Design the hub of a free-running rear wheel for a toy robot. It sits fast on a smooth 2.0 mm steel axle and carries a rubber tyre.

All distances run outward from the end of the axle's bush. The hub may start at 0.25. The axle ends at 10.5, and nothing should stand out beyond it. Two screw heads, 3.8 mm across, sit 5.5 mm to either side of the axle and reach out to 0.66; they stand still while the wheel turns.

The tyre is 7.5 mm wide, with a free bore of 13.6 mm and a groove 2 mm wide and 0.6 mm deep round the middle of the bore. It must not creep off when the robot is pushed sideways.

The wheel takes 21 N when a child leans on the robot, and about 15 N sideways. 40,000 pieces a year.

The stationary screw heads shape this hub. Between them there is 3.6 mm of radius round the axle, so a boss 5.5 mm across reaches in to the bush. The tyre's seat starts only at 3.0, well clear of the heads, and ends flush with the axle at 10.5.

The seat is 14 mm in diameter, which stretches the tyre's bore by 0.4 mm. A bead round its middle, 2 mm wide and 0.6 mm high, fills the groove and keeps the tyre from walking sideways.

I mould it in polypropylene. A solid 14 mm hub would sink and cool slowly, so it is cored from the outer side, leaving a rim and a web of about 1.2 mm round a central boss.

The bore runs the whole 10.25 mm of the hub. It is 1.92 mm, tight because a smooth axle offers nothing but friction to hold it.

CAD program (FreeCAD, mm):

```python
"""Idler hub. The tyre's inner face lies on z = 0; the hub is cored from the outer side."""

import math
import FreeCAD as App
import Part
from FreeCAD import Vector

PLY = 3
BOX_X = 45.5
SHAFT_D = 2
LEAD_IN = 0.3
DRAFT = 1
ROOT_R = 0.4
SLOPE = math.tan(math.radians(DRAFT))
IDLER_W = 7.5
IDLER_X = 51
IDLER_RIM_D, IDLER_BOSS_D, IDLER_WALL = 14, 5.5, 1.2
IDLER_BORE = SHAFT_D - 0.08
BEAD_W, BEAD_H = 2, 0.6  # a bead round the hub keeps the tyre on
END_PLAY = 0.25
SPIGOT_L = 4


def boss(d, root, tip):
    """A round boss along z, d across at its root, with draft toward its tip."""
    height = abs(tip - root)
    root_r, tip_r = d / 2, d / 2 - height * SLOPE
    if tip > root:
        return Part.makeCone(root_r, tip_r, height, Vector(0, 0, root))
    return Part.makeCone(tip_r, root_r, height, Vector(0, 0, tip))


def bore(d, mouth, end):
    """A shaft's hole along z, with a lead-in at its mouth."""
    way = math.copysign(LEAD_IN, end - mouth)
    axis = Vector(0, 0, way)
    lead_in = Part.makeCone(d / 2 + LEAD_IN / 2, d / 2, LEAD_IN, Vector(0, 0, mouth), axis)
    hole = Part.makeCylinder(d / 2, abs(end - mouth) - LEAD_IN, Vector(0, 0, mouth + way), axis)
    return hole.fuse(lead_in)


def idler_bead(rim_d):
    """The bead round the middle of a rim of this diameter, or its groove in the tyre."""
    bead = Part.makeCylinder(rim_d / 2 + BEAD_H, BEAD_W, Vector(0, 0, (IDLER_W - BEAD_W) / 2))
    return bead.makeChamfer(BEAD_H / 2, [e for e in bead.Edges if isinstance(e.Curve, Part.Circle)])


def circles_at(shape, z):
    """The round edges of a shape that lie at height z."""
    return [e for e in shape.Edges if isinstance(e.Curve, Part.Circle) and abs(e.CenterOfMass.z - z) < 0.01]


spacer = BOX_X - PLY / 2 + SPIGOT_L + END_PLAY - IDLER_X
hub = boss(IDLER_RIM_D, IDLER_W / 2, 0).multiFuse([boss(IDLER_RIM_D, IDLER_W / 2, IDLER_W), idler_bead(IDLER_RIM_D)])
hub = hub.removeSplitter()
hub = hub.makeChamfer(LEAD_IN, circles_at(hub, IDLER_W))
hub = hub.cut(boss(IDLER_RIM_D - 2 * IDLER_WALL, IDLER_W, IDLER_WALL))
hub = hub.multiFuse([boss(IDLER_BOSS_D, 0, spacer), boss(IDLER_BOSS_D - 1, IDLER_WALL, IDLER_W)])
hub = hub.removeSplitter()
hub = hub.makeFillet(ROOT_R, circles_at(hub, IDLER_WALL))
hub = hub.cut(bore(IDLER_BORE, spacer, IDLER_W)).removeSplitter()

result = hub
Part.show(result)
```
